Two of these bars, one above and one turned over below, join the guides, springs and front plate of a lift carriage. Positions are from the midpoint between the guide rods.
- Bush housings of 44 mm diameter at ±233 mm, each with four M4 screws on 52 mm at 45°. Each brings 2.8 kN sideways.
- Upright rods of 16 mm diameter at ±165 mm enter the inner face, by 12 mm below and 11 mm above. M8 screws from outside hold them in the lower bar only; their upper ends have no thread. On the upper bar, springs 46 mm across press on the inner face round them with 550 N each.
- A flat plate lies 35 mm ahead of the rod line. Its M6 screws are at ±55, 105, 155, 205 and 255 mm, its 4 mm pins at ±180 and 230 mm, all 12.5 mm from the outer face.
- A 38 mm lift tube passes through the middle of the lower bar.
- M4 cable clips at ±56 mm, 31 mm behind, on the lower bar's inner face.
- Posts stand at ±272 mm.
- Make 240 a year.

Bores, seats and side threads must lie true to each other, so the bar is milled from 6061-T6. One shape serves above and below, so the upper bar's M8 holes and clip threads stay empty.

It is 536 mm long, which leaves 4 mm to each post, and 70 mm deep, so that 13 mm of metal stands before and behind each 44 mm bore. The 25 mm thickness puts the plate's screws in mid-section. It also leaves 8 mm between each 12 mm rod seat and the 5 mm recess for the M8 screw's head.

Two windows of 108 × 40 mm save weight. They sit 7 mm behind the rod line, so that 5.5 mm remains beyond the tips of the M6 drillings. Their outer ends stop at 140 mm, 2 mm short of the springs.

The middle hole is 48 mm, which gives the lift tube 5 mm all round. The M6 threads are 12 mm deep. The pin holes end 8 mm in, because a bush bore lies close behind the outer one on each side.

CAD program (FreeCAD, mm):

```python
"""Carriage bar. The top bar, with its outer face on z = 0; turned over it is the bottom bar."""

import math
import FreeCAD as App
import Part
from FreeCAD import Vector

ROD_X = 233
ACTUATOR_HOLE = 48
CARRIAGE_HALF = 268
BAR_W, BAR_T, BAR_SCREWS, BAR_PINS = 70, 25, (55, 105, 155, 205, 255), (180, 230)
BUSH_SEAT = 44
BUSH_PCD = 52
FLOAT_X = 165
FLOAT_ROD_D = 16
FLOAT_SEAT = 12
BAR_CLIP = (56, 31)
PITCH = {3: 0.5, 4: 0.7, 5: 0.8, 6: 1, 8: 1.25, 10: 1.5, 12: 1.75, 16: 2}
CORE = {3: 2.5, 4: 3.3, 5: 4.2, 6: 5, 8: 6.8, 10: 8.5, 12: 10.2, 16: 14}
CLEAR = {3: 3.4, 4: 4.5, 5: 5.5, 6: 6.6, 8: 9, 10: 11, 16: 17.5}
HANDS = {1: "Left", -1: "Right"}


def polar(r, angle):
    return r * math.cos(math.radians(angle)), r * math.sin(math.radians(angle))


def ring(pcd, count, start=0):
    return [polar(pcd / 2, start + 360 * k / count) for k in range(count)]


def spots(way, level, points):
    """Places on the face that looks along way ("+X" to "-Z") at that level; points give the other two coordinates."""
    k = "XYZ".index(way[1])
    normal = Vector(*[float(way[0] + "1") * (i == k) for i in range(3)])
    turn = App.Rotation(Vector(0, 0, 1), normal)
    return [App.Placement(Vector(*p[:k], level, *p[k:]), turn) for p in points]


def turned(profile):
    """A solid of revolution about z from its (r, z) corners."""
    corners = [Vector(r, 0, z) for r, z in profile]
    face = Part.Face(Part.makePolygon(corners + corners[:1]))
    return face.revolve(Vector(0, 0, 0), Vector(0, 0, 1), 360)


def sink(body, places, profile):
    """Cuts a stepped hole, given by its (r, z) corners below the face, at each place."""
    tool = turned([(0, 0), *profile, *([(0, profile[-1][1])] if profile[-1][0] else [])])
    return body.cut([tool.transformed(place.toMatrix()) for place in places])


def drill(body, places, d, depth, head=None):
    """Plain holes; head is a counterbore's diameter and depth."""
    mouth = [(head[0] / 2, 0), (head[0] / 2, -head[1]), (d / 2, -head[1])] if head else [(d / 2, 0)]
    return sink(body, places, [*mouth, (d / 2, -depth)])


def tap(body, places, m, depth, blind=True):
    """Tapped holes; a blind one is drilled three pitches deeper."""
    r, floor = CORE[m] / 2, -depth - 3 * PITCH[m]
    return sink(body, places, [(m / 2, 0), (m / 2, -depth), *([(r, -depth), (r, floor), (0, floor - 0.6 * r)] if blind else [])])


def pit(body, places, d, depth):
    """Blind holes that end in the drill's point."""
    return sink(body, places, [(d / 2, 0), (d / 2, -depth), (0, -depth - 0.3 * d)])


def seat(body, places, d, depth, lead=0.5):
    """A close bore with its lead-in."""
    return sink(body, places, [(d / 2 + lead, 0), (d / 2, -lead), (d / 2, -depth)])


def bush_screws():
    return [(s * ROD_X + x, y) for s in HANDS for x, y in ring(BUSH_PCD, 4, 45)]


def both(points):
    return [(s * x, y) for s in HANDS for x, y in points]


def rounded_block(x, y, length, width, radius):
    """A block as thick as the bar, centred on (x, y), with rounded upright edges."""
    block = Part.makeBox(length, width, BAR_T, Vector(x - length / 2, y - width / 2, -BAR_T))
    return block.makeFillet(radius, [e for e in block.Edges if e.BoundBox.ZLength > BAR_T / 2])


bar = rounded_block(0, 0, 2 * CARRIAGE_HALF, BAR_W, 3)
bar = bar.cut(Part.makeCylinder(ACTUATOR_HOLE / 2, BAR_T, Vector(0, 0, -BAR_T)))
for x, y in [(-86, 7), (86, 7)]:
    bar = bar.cut(rounded_block(x, y, 108, 40, 10))
bar = seat(bar, spots("+Z", 0, [(-ROD_X, 0), (ROD_X, 0)]), BUSH_SEAT, BAR_T)
bar = tap(bar, spots("+Z", 0, bush_screws()), 4, 6.5)
bar = tap(bar, spots("-Z", -BAR_T, both([BAR_CLIP])), 4, 8)
bar = drill(bar, spots("+Z", 0, [(-FLOAT_X, 0), (FLOAT_X, 0)]), CLEAR[8], BAR_T, head=(24, 5))
bar = seat(bar, spots("-Z", -BAR_T, [(-FLOAT_X, 0), (FLOAT_X, 0)]), FLOAT_ROD_D + 0.05, FLOAT_SEAT)
bar = tap(bar, spots("-Y", -BAR_W / 2, both([(x, -BAR_T / 2) for x in BAR_SCREWS])), 6, 12)
bar = pit(bar, spots("-Y", -BAR_W / 2, both([(x, -BAR_T / 2) for x in BAR_PINS])), 4, 8)

result = bar
Part.show(result)
```
